We need the tray that carries everything in a 1.06 kg tape drive and fixes it in a 5.25-inch half-height bay, 146 mm wide; 20,000 a year. Measured from the mid-plane, the back of the front bezel and the tray's underside, each side needs M3 threads at 47.4 and 126.6 back, 10 and 21.8 up, for screws entering 4 mm at 0.5 N·m, and M3 bottom screws pass at the same distances back, 139.7 apart, into separate nuts. A sprung deck stands on four points at (-38, 7.5), (38, 7.5), (-48.5, 122.7) and (64, 164.7), a circuit board on four at (-56, 147.7), (-56, 174.7), (28, 175.7) and (64, 182.7), its plugs face the rear 201 back, a cover slides on from above, the bezel snaps on in front, and a screwdriver must reach a screw behind the right wall at 154.8 back, 27.6 up.

The tray has to give accurate bay threads, carry a deck and a board, and let air and plugs through. One piece of 1.0 mm galvanised steel from a progressive die does all of it; at 20,000 a year the die pays for itself against welding up separate walls.

Sheet of 1.0 mm holds only two turns of M3. Each side hole is therefore extruded inward into a collar 1.1 mm high, which gives 2.1 mm of thread, about four turns.

The bottom holes lie 3.15 mm from the outer face, and the bend takes the last 2 mm of floor. So the bend is interrupted there for 16 mm, and the floor has open slots under the separate nuts.

Holes of 4.2 mm take press-in nuts and standoffs for deck and board. The side walls have bayonet slots for the cover's hooks and windows for the bezel's catches. The rear wall has one long window for the data plugs and another for power. A 5 mm hole in the right wall admits the screwdriver.

The part in FreeCAD (millimetres):

```python
"""Chassis. x = 0 is the mid-plane, y runs to the rear and z up; the back of the bezel is at y = 5.3, the tray's underside at z = 0.7."""

import math

import FreeCAD as App
import Part
from FreeCAD import Vector

SIDES = (-1, 1)
X, Y, Z = Vector(1, 0, 0), Vector(0, 1, 0), Vector(0, 0, 1)
BEZEL_D = 5.3
SIDE = 73
BOTTOM = 0.7
BACK = BEZEL_D + 203
CHASSIS_T = 1.0
SEAM, REAR_FACE = 36.4, BACK - 0.7
BAY_X, BAY_Y, BAY_Z, COLLAR_H = 69.85, (52.7, 131.9), (10.7, 22.5), 1.1  # bottom and side M3 holes of SFF-8551
BOTTOM_HOLES = [(s * BAY_X, y) for s in SIDES for y in BAY_Y]
COVER_HOOKS, COVER_SLIDE, LOCK_Y, LOCK_H, GUIDE_TABS = (67, 150), 3, 196, 0.6, (30.5, 188)
EARTH_X, EARTH_Z, EARTH_W = 49, 9.6, 6.3  # earth tab, 6.3 wide; as thick as the sheet, not coined to a terminal's 0.8
CATCH_Y = 12
CATCH_Z = 13
TOP_TAB_Y = 11
TOP_TAB_Z = 40.1
SHIELD_SCREWS = ((-56, 153), (-56, 180), (28, 181))
BOARD_SCREW = (64, 188)
POWER_X = -52
DECK_SCREWS = ((-38, 12.8), (38, 12.8), (-48.5, 128), (64, 170))
MODULE = 0.6
WHEEL_TEETH = 38
PINION_TEETH = 14
GEAR_TEETH = 70
WORM_PD = 6.6
CAM, WHEEL_BEARING = Vector(48.5, 121, 0), math.radians(74)
WHEEL = CAM + Vector(math.cos(WHEEL_BEARING), math.sin(WHEEL_BEARING), 0) * (
    MODULE * (GEAR_TEETH + PINION_TEETH) / 2 + 0.1
)
WHEEL_Z = 26.3
WHEEL_TOP = 30.3
WORM_Y = WHEEL.y + (MODULE * WHEEL_TEETH + WORM_PD) / 2 + 0.1
WORM_Z = (WHEEL_Z + WHEEL_TOP) / 2


def polar(r, angle, about=(0, 0)):
    a = math.radians(angle)
    return about[0] + r * math.cos(a), about[1] + r * math.sin(a)


def profile(plane, pieces, depth=CHASSIS_T):
    """Closed outline on the plane, extruded; two points make a line, three an arc."""
    edges = []
    for piece in pieces:
        points = [Vector(u, v, 0) for u, v in piece]
        curve = Part.Arc(*points) if len(points) == 3 else Part.LineSegment(*points)
        edges.append(curve.toShape())
    solid = Part.Face(Part.Wire(edges)).extrude(Vector(0, 0, depth))
    solid.Placement = plane
    return solid


def polygon(plane, points):
    return profile(plane, zip(points, points[1:] + points[:1]))


def rect(plane, u0, u1, v0, v1, r=0):
    """Rectangle on the plane, one sheet thick, with corners of radius r."""
    plate = Part.makeBox(u1 - u0, v1 - v0, CHASSIS_T, Vector(u0, v0, 0))
    if r:
        plate = plate.makeFillet(r, [e for e in plate.Edges if e.BoundBox.ZLength > CHASSIS_T / 2])
    plate.Placement = plane
    return plate


def holes(plane, d, *centres):
    drills = Part.makeCompound([Part.makeCylinder(d / 2, CHASSIS_T, Vector(u, v, 0)) for u, v in centres])
    drills.Placement = plane
    return drills


def arc_slot(plane, w, centre, r, start, sweep):
    inner, outer, middle, end = r - w / 2, r + w / 2, start + sweep / 2, start + sweep
    outer_start, outer_end = polar(outer, start, centre), polar(outer, end, centre)
    inner_start, inner_end = polar(inner, start, centre), polar(inner, end, centre)
    return profile(plane, [
        (outer_start, polar(outer, middle, centre), outer_end),
        (outer_end, polar(w / 2, end + 90, polar(r, end, centre)), inner_end),
        (inner_end, polar(inner, middle, centre), inner_start),
        (inner_start, polar(w / 2, start - 90, polar(r, start, centre)), outer_start),
    ])


def bend(start, end, out, toward, t, angle=90, leg=0):
    """Sheet that runs `out` past the edge start-end of its inner face turns `toward` that side, and runs on for `leg`."""
    run, normal = Vector(*end) - Vector(*start), out.cross(toward)
    centre = (0, t)
    inner, outer = (polar(r, angle - 90, centre) for r in (t, 2 * t))
    tip = [outer, inner]
    if leg:
        tip = [outer, polar(leg, angle, outer), polar(leg, angle, inner), inner]
    pieces = [
        ((0, -t), polar(2 * t, angle / 2 - 90, centre), outer),
        *zip(tip, tip[1:]),
        (inner, polar(t, angle / 2 - 90, centre), (0, 0)),
        ((0, 0), (0, -t)),
    ]
    plane = App.Placement(Vector(*start), App.Rotation(out, toward, normal))
    return profile(plane, pieces, run.dot(normal))


t, end = CHASSIS_T, REAR_FACE - 2 * CHASSIS_T
edge, foot, floor, wall = SIDE - 2 * t, BOTTOM + 2 * t, BOTTOM + t, SIDE - t

base = App.Placement(Vector(0, 0, BOTTOM), App.Rotation())
chassis = rect(base, -edge, edge, BEZEL_D, 193.5).fuse(rect(base, -69, edge, 193, end))
for x, y in BOTTOM_HOLES:
    r = 3.4 / 2
    chassis = chassis.cut(profile(base, [
        ((1.1 * x, y - r), (x, y - r)),
        ((x, y - r), (x - math.copysign(r, x), y), (x, y + r)),
        ((x, y + r), (1.1 * x, y + r)),
        ((1.1 * x, y + r), (1.1 * x, y - r)),
    ]))
chassis = chassis.cut(holes(base, 4.2, *DECK_SCREWS, *SHIELD_SCREWS, BOARD_SCREW))

for s, last in ((-1, 193.5), (1, end - 1.5)):
    windows = [(29, 47.5, 12.5, 22.5)] + [(84, 102, 7, 17)] * (s < 0)
    plane = App.Placement(Vector(min(s * wall, s * SIDE), 0, 0), App.Rotation(Y, Z, X))
    side = polygon(plane, [
        (BEZEL_D, foot), (last, foot), (last, 11.2), (end, 11.2), (end, SEAM),
        (TOP_TAB_Y, SEAM), (TOP_TAB_Y, TOP_TAB_Z - t), (BEZEL_D, TOP_TAB_Z - t),
    ])
    for y in COVER_HOOKS:  # bayonet slots for the cover
        side = side.cut(rect(plane, y - 4.5, y + COVER_SLIDE + 0.3, SEAM - 6.2, SEAM + 1, 0.5))
        side = side.cut(rect(plane, y - 7.3, y, SEAM - 6.2, SEAM - 2.8, 0.5))
    side = side.cut(polygon(plane, [
        (LOCK_Y - 3.2, SEAM), (LOCK_Y - 1, SEAM - LOCK_H - 0.2),
        (LOCK_Y + 1.1, SEAM - LOCK_H - 0.2), (LOCK_Y + 1.1, SEAM),
    ]))
    for y in GUIDE_TABS:
        side = side.cut(rect(plane, y - 3.2, y + 3.2, SEAM - 4.5, SEAM + 1))
        side = side.fuse(rect(plane, y - 2, y + 2, SEAM - 5, SEAM - 3.6))
    for y in BAY_Y:
        side = side.cut(rect(plane, y - 8, y + 8, 0, 4.2, 0.6))
        for z in BAY_Z:
            side = side.cut(arc_slot(plane, 1.1, (y, z), 4.2, -100, 230))
    for y0, y1, z0, z1 in windows:
        side = side.cut(rect(plane, y0, y1, z0, z1, 0.5))
        side = side.fuse(rect(plane, y1 - 1, y1 + 1, z0 + 1.2, z1 - 3.8))
    side = side.cut(rect(plane, CATCH_Y, CATCH_Y + 2.6, CATCH_Z - 2.25, CATCH_Z + 2.25))
    side = side.cut(rect(plane, 162, 172, 8.6, 12, 0.5))
    side = side.cut(rect(plane, 191, 198, 21, 24, 0.5))
    rows = {6: (0, 1, 2, 6, 7), 11: (0, 6, 7), 16: (0, 1, 6, 7), 21: range(8), 26: (6, 7)}
    side = side.cut(holes(plane, 2.6, *[(144 + 5.6 * k, z) for z, columns in rows.items() for k in columns]))
    if s > 0:  # a screwdriver reaches the drive screw, to free a cartridge without power
        side = side.cut(holes(plane, 5, (WORM_Y, WORM_Z)))
    chassis = chassis.fuse(side.removeSplitter())

    for y0, y1 in ((BEZEL_D, BAY_Y[0] - 8), (BAY_Y[0] + 8, BAY_Y[1] - 8), (BAY_Y[1] + 8, last)):
        chassis = chassis.fuse(bend((s * edge, y0, floor), (s * edge, y1, floor), X * s, Z, t))
    chassis = chassis.fuse(
        bend((s * wall, BEZEL_D, TOP_TAB_Z - t), (s * wall, TOP_TAB_Y, TOP_TAB_Z - t), Z, X * -s, t, leg=4)
    )
    for y in GUIDE_TABS:
        chassis = chassis.fuse(
            bend((s * wall, y - 2, SEAM - 3.6), (s * wall, y + 2, SEAM - 3.6), Z, X * -s, t, angle=12, leg=5.5)
        )
    for y0, y1, z0, z1 in windows:
        chassis = chassis.fuse(
            bend((s * wall, y1 - 1, z0 + 1.2), (s * wall, y1 - 1, z1 - 3.8), Y * -1, X * -s, t, angle=30, leg=10)
        )

back = App.Placement(Vector(0, REAR_FACE, 0), App.Rotation(X, Z, Y * -1))
rear = (
    rect(back, -69, edge, foot, 28.6)
    .cut(rect(back, -34.4, 68, 11.6, 21.8, 0.5))
    .cut(rect(back, POWER_X - 13.4, POWER_X + 13.4, 4.3, 13.4, 0.5))
    .cut(rect(back, -17.6, -6, 4.3, 7, 0.5))
    .cut(rect(back, EARTH_X - 4.35, EARTH_X + 4.35, EARTH_Z - 1.5, 13))
    .fuse(rect(back, EARTH_X - EARTH_W / 2, EARTH_X + EARTH_W / 2, EARTH_Z - 2, EARTH_Z))
    .cut(holes(back, 2.5, *[(x, 6) for x in (66.5, 61.2, 55.9, 33)]))
)
chassis = chassis.fuse(bend((-69, end, floor), (edge, end, floor), Y, Z, t)).fuse(rear)
for y, z, out, toward, leg in (
    (REAR_FACE, EARTH_Z, Z, Y, t),
    (REAR_FACE + 2 * t, EARTH_Z + t, Y, Z * -1, 5.5),
):
    chassis = chassis.fuse(
        bend((EARTH_X - EARTH_W / 2, y, z), (EARTH_X + EARTH_W / 2, y, z), out, toward, t, leg=leg)
    )
chassis = chassis.removeSplitter()

# the eight tapped collars in the walls
bay_holes = [(y, z) for y in BAY_Y for z in BAY_Z]
for s in SIDES:
    collars = [Part.makeCylinder((3 + t) / 2, COLLAR_H, Vector(s * wall, y, z), X * -s) for y, z in bay_holes]
    bores = [Part.makeCylinder(3 / 2, t + COLLAR_H, Vector(s * SIDE, y, z), X * -s) for y, z in bay_holes]
    chassis = chassis.fuse(collars).cut(bores)

result = chassis.removeSplitter()
Part.show(result)
```
